In a swing-out centrifuge, each 50 ml tube stands in a holder hung from a carrier. This part is its wall and its means of hanging. Heights are from the carrier's top face.

1. The carrier's hole is 32.3 mm across, countersunk at 30° to 33.4 mm at the top. The next holder's centre is 38 mm away.
2. A dished floor, 32 mm outside and 30.4 mm inside, closes it at 74.5 mm below the datum. The joint must be tight and flush inside.
3. The tube is up to 29.3 mm across; the standard hole is 30.2 to 31 mm. Its cap ends 17.3 mm above the datum, and fingers need 8 mm under it.
4. At speed the holder and its contents pull 3.1 kN on the carrier, below half of yield.
5. It lifts out by hand and is autoclaved at 121 °C.
6. 8,000 are needed a year.

Cold-drawn 304 tube of 32 × 0.8 mm already has the right bore, 30.4 mm, so the part is sawn to length. The wall carries 3,100 N on 78 mm², or 40 MPa.

The hanging feature is a hollow bead rolled into the wall, 35.6 mm across, which leaves 2.4 mm to the next one. Its underside slopes at 30° to lie flat in the countersink. I estimate up to 180 MPa there. The tube is left quarter hard, with at least 515 MPa of yield; annealed, at about 210 MPa, the bead would have almost no margin.

Above the bead a collar rises to 8 mm, which leaves 9 mm under the cap. Inside its rim, a lead-in 0.5 mm wide and 1 mm deep guides the tube's tip. The lower end is cut square for a butt weld, far enough from the bead to leave its hardness alone.

The model, in CadQuery:

```python
"""Sleeve. The underside of its bead lies in the carrier's countersink."""

from math import atan2, radians, tan
import cadquery as cq

BREAK = 0.5
SINK_D, SINK_SLOPE = 33.4, 30  # the carrier's countersink, the bead's seat: its diameter at the top face, and its slope from that face
SLEEVE_D, SLEEVE_T = 32, 0.8  # bore 30.4: tube 50 hole
SLEEVE_DROP, COLLAR_H = 87.5, 8
FLOOR_H = 13
BEAD_OUT, BEAD_H, BEAD_R, BEAD_ROOT_R = 2.4, 5, 1.6, 0.6
MOUTH_LEAD = 1  # the depth of the lead-in inside its rim
SLEEVE_BORE, SEAM_Z = SLEEVE_D - 2 * SLEEVE_T, FLOOR_H - SLEEVE_DROP

r, bore, slope = SLEEVE_D / 2, SLEEVE_BORE / 2, tan(radians(SINK_SLOPE))
foot = (r - SINK_D / 2) * slope
crest = foot + BEAD_OUT * slope

# the bead's hollow, one wall thickness inside its outer face
lean = atan2(BEAD_OUT, BEAD_H - crest)
hollow_foot = foot + SLEEVE_T * tan(radians(90 - SINK_SLOPE) / 2)
hollow_h = BEAD_H - SLEEVE_T * tan(lean / 2)
hollow_out = BEAD_OUT * (hollow_h - hollow_foot) / (BEAD_H - foot)
hollow_crest = hollow_foot + hollow_out * slope

sleeve = (
    cq.Workplane("XZ")
    .polyline([
        (r, SEAM_Z), (r, foot), (r + BEAD_OUT, crest), (r, BEAD_H), (r, COLLAR_H),
        (bore + BREAK, COLLAR_H), (bore, COLLAR_H - MOUTH_LEAD),
        (bore, hollow_h), (bore + hollow_out, hollow_crest), (bore, hollow_foot), (bore, SEAM_Z),
    ])
    .close()
    .revolve(360, (0, 0, 0), (0, 1, 0))
)

# the bead's bends, each a circle centred on the axis at its own height
for z, radius in [
    (foot, BEAD_ROOT_R), (crest, BEAD_R), (BEAD_H, SLEEVE_T),
    (hollow_foot, BEAD_ROOT_R + SLEEVE_T), (hollow_crest, BEAD_R - SLEEVE_T), (hollow_h, 2 * SLEEVE_T),
]:
    sleeve = sleeve.edges(cq.selectors.NearestToPointSelector((0, 0, z))).fillet(radius)

result = sleeve
```
